This plate carries a removable 382 x 304 mm tray of microplates and moves in and out between two beams 386 mm apart. Datum: its centre, x right, y rearward.

From below:

- Four load cells, M3 threads at x ±174 and ±180, y ±82. The cells' other screws, at y ±42, have heads that rise 3 mm into the plate's space and must not touch it.
- Circuit board, 76 x 36 mm, central, M3 at x ±33. Shelter it from drips.
- Cable chain, M3 at (−53, 33) and (−53, 43).
- Rubber buffers, M4 studs at (±183, −145).

On top, the tray lies flat, so nothing but pins may stand up. Two 6 mm pins locate it, at (−178, −91) and (178, 91); a third, at (−178, 91), keeps it from seating back to front.

The loaded tray weighs 45 N; in a crash the head presses on the middle with 320 N. Keep it light. 150 a year.

A light plate with accurate pin holes points to aluminium 6061-T6, milled and anodised: 382 x 304 x 6 mm, with 2 mm clear of each beam.

Six windows of 80 x 96 mm take out 0.74 kg. The bar left between their rows is 60 mm wide and roofs the circuit board.

The weakest section, through the middle windows, still has 100 mm of width. With 320 N at the centre of the 354 mm span, stress is (320 x 354/4)/(100 x 6²/6) = 47 MPa, without counting the tray's help.

Over the cells' live ends, recesses leave 2.5 mm of metal, so 3 mm screw heads stay below the tray. At the fixed ends, slots go right through and keep the plate off those heads.

The front edge is set back 12 mm, except for a tongue at each corner that takes a buffer. Pin holes are 5.98 mm for a press fit.

CAD program (CadQuery, mm):

```python
"""Deck."""

import cadquery as cq

CLEAR = {3: 3.4, 4: 4.5, 5: 5.5}
SIDES = (-1, 1)
BEAM_X = 193
MGN9H_HEIGHT = 10
DECK_W = 382
DECK_L = 304
DECK_Y = -108
DECK_T = 6
NEST_X = 106
DECK_WINDOW = (80, 96)
DECK_WINDOW_Y = 78
LOCATORS = [(s * 178, s * 91) for s in SIDES]
PIN_SEAT = 5.98
KEY_PIN = (-178, 91)
POSTS = [(s * 183, 7 - DECK_L / 2) for s in SIDES]
RUNNER_T = 12
CELL_SEAT = 2.5
CELL_Y = 62
CELL_HOLES = (40, 6)
RUNNER_X = BEAM_X - MGN9H_HEIGHT - RUNNER_T / 2
CELL_LIVE = [(s * RUNNER_X + k * CELL_HOLES[1] / 2, e * (CELL_Y + CELL_HOLES[0] / 2))
             for s in SIDES for e in SIDES for k in SIDES]
SENSE_HOLES = [(-33, 0), (33, 0)]
DECK_CHAIN_ACROSS = -67.5
DECK_CHAIN_MOVING = DECK_Y + 38
LINK_SCREWS = [(-5, 14.5), (5, 14.5)]

outline = (
    cq.Workplane("XY")
    .rect(DECK_W, DECK_L)
    .extrude(DECK_T)
    .cut(cq.Workplane("XY", origin=(0, -DECK_L / 2, 0)).rect(DECK_W - 28, 24).extrude(DECK_T))
    .edges("|Z")
    .fillet(4)
)

# the bar between the rows roofs the sensor board
windows = (
    cq.Workplane("XY")
    .rarray(NEST_X, 2 * DECK_WINDOW_Y, 3, 2)
    .rect(*DECK_WINDOW)
    .extrude(DECK_T)
    .edges("|Z")
    .fillet(8)
)

deck = (
    outline.cut(windows)
    .faces(">Z")
    .workplane(origin=(0, 0, DECK_T))
    # room for the cells' screws
    .rarray(2 * RUNNER_X, 2 * CELL_Y - CELL_HOLES[0], 2, 2)
    .slot2D(15, 9)
    .cutThruAll()
    .rarray(2 * RUNNER_X, 2 * CELL_Y + CELL_HOLES[0], 2, 2)
    .slot2D(15, 9)
    .cutBlind(CELL_SEAT - DECK_T)
    .pushPoints(CELL_LIVE)
    .hole(CLEAR[3])
    .pushPoints([*LOCATORS, KEY_PIN])
    .hole(PIN_SEAT)
    .pushPoints(POSTS)
    .hole(4)
    .pushPoints(SENSE_HOLES + [(DECK_CHAIN_ACROSS + x, DECK_CHAIN_MOVING + y - DECK_Y) for y, x in LINK_SCREWS])
    .hole(3)
)

result = deck
```
